- Job: gives the hand a hold on the free side of a control cabinet's front door, above the lock.
- The door is 2 mm sheet. It has two 4.5 mm holes, 90 mm apart on a level line, for M4 × 10 screws from behind.
- Datum is the point midway between the holes. The door's free edge lies 110 mm to the left and its top edge 40 mm above. A screen housing begins 69 mm to the right.
- Load: a pull of 100 N at the outer edge.
- Fingers need about 20 mm of depth.
- Indoor use, touched daily; 100 a year.

Two screws hold this part, and it is drawn as a piece of flat bar. The bar is 6061 aluminium, 120 × 8 mm, and stands 30 mm off the door. It is sawn, milled, drilled, tapped and powder coated.

The 120 mm length leaves 15 mm beyond each screw and ends 9 mm short of the screen housing. The M4 threads are 12 mm deep. A 10 mm screw through 2 mm of sheet uses 8 mm of that and cannot bottom.

A 100 N pull up or down at the outer edge gives 100 × 30 = 3,000 N mm. The bar pries over its lower or upper edge, 4 mm from the screws, so each screw carries 3,000 / 4 / 2 = 375 N, which is little for M4. No bend, weld or separate nut is needed.

The door opens straight outward, and behind a bar that is solid down to the sheet, fingers would find no depth where they need 20 mm. With friction of 0.4 on two faces, a 100 N pull would take a pinch of 100 / (2 × 0.4) = 125 N, more than most hands can give. So the bar has an opening 76 mm long and 20 mm deep milled into its door side, midway between the screws. That leaves a grip of 10 × 8 mm for three fingers, and 5 mm of metal between the opening and each thread. The opening's corners have a 5 mm radius, which a 10 mm cutter leaves.

Sharp edges would bite into a hand that pulls here daily. Those that the hand can reach are rounded to 1 mm before coating; only the edges against the door stay square.

CAD program (OpenSCAD, mm):

```openscad
// Door rail. The origin is the brief's datum, on the door's face; x runs along the bar, y points up and z out of the door.

$fn = 96;
eps = 0.01;

door_rail_size = [120, 8, 30];
door_rail_opening = [76, 20, 5];  // for the fingers: length, depth from the door, corner radius
door_rail_edge = 1;  // radius of the edges that the hand can reach
door_rail_screws = [for (k = [0, 1]) 90 / 2 * [cos(180 * k), sin(180 * k)]];

// An upright pin with a domed top, for one corner of the bar
module corner_pin(r, h) {
    rotate_extrude() {
        square([r, h - r]);
        translate([0, h - r])
            intersection() {
                circle(r);
                translate([0, -eps]) square([r, r + eps]);
            }
    }
}

// The outer face's edges and those of both long sides are rounded, but none against the door
module bar() {
    r = door_rail_edge;
    hull()
        for (x = [-1, 1], y = [-1, 1])
            translate([x * (door_rail_size[0] / 2 - r), y * (door_rail_size[1] / 2 - r), 0])
                corner_pin(r, door_rail_size[2]);
}

// Section of the opening's border: it flares towards both long sides
module flare(reach) {
    r = door_rail_edge;
    wide = door_rail_size[1];
    difference() {
        translate([0, -wide / 2 - eps]) square([reach + r, wide + 2 * eps]);
        hull()
            for (y = [-1, 1])
                translate([reach + r, y * (wide / 2 - r)]) circle(r);
    }
}

module opening() {
    length = door_rail_opening[0];
    deep = door_rail_opening[1];
    corner = door_rail_opening[2];
    x = length / 2 - corner;
    z = deep - corner;
    wide = door_rail_size[1] + 2 * eps;

    // Middle
    translate([-x - 1, -wide / 2, -eps]) cube([2 * (x + 1), wide, z + 1 + eps]);

    // Top
    translate([0, 0, z])
        rotate([0, -90, 0])
            linear_extrude(2 * x, center = true) flare(corner);

    // Ends and rounded corners
    for (side = [0, 1])
        mirror([side, 0, 0]) {
            translate([x, 0, -eps]) linear_extrude(z + eps) flare(corner);
            translate([x, 0, z]) rotate([90, 0, 0]) rotate_extrude() flare(corner);
        }
}

difference() {
    bar();
    opening();
    for (p = door_rail_screws)
        translate([p[0], p[1], -eps]) cylinder(d = 4, h = 12 + eps);
}
```
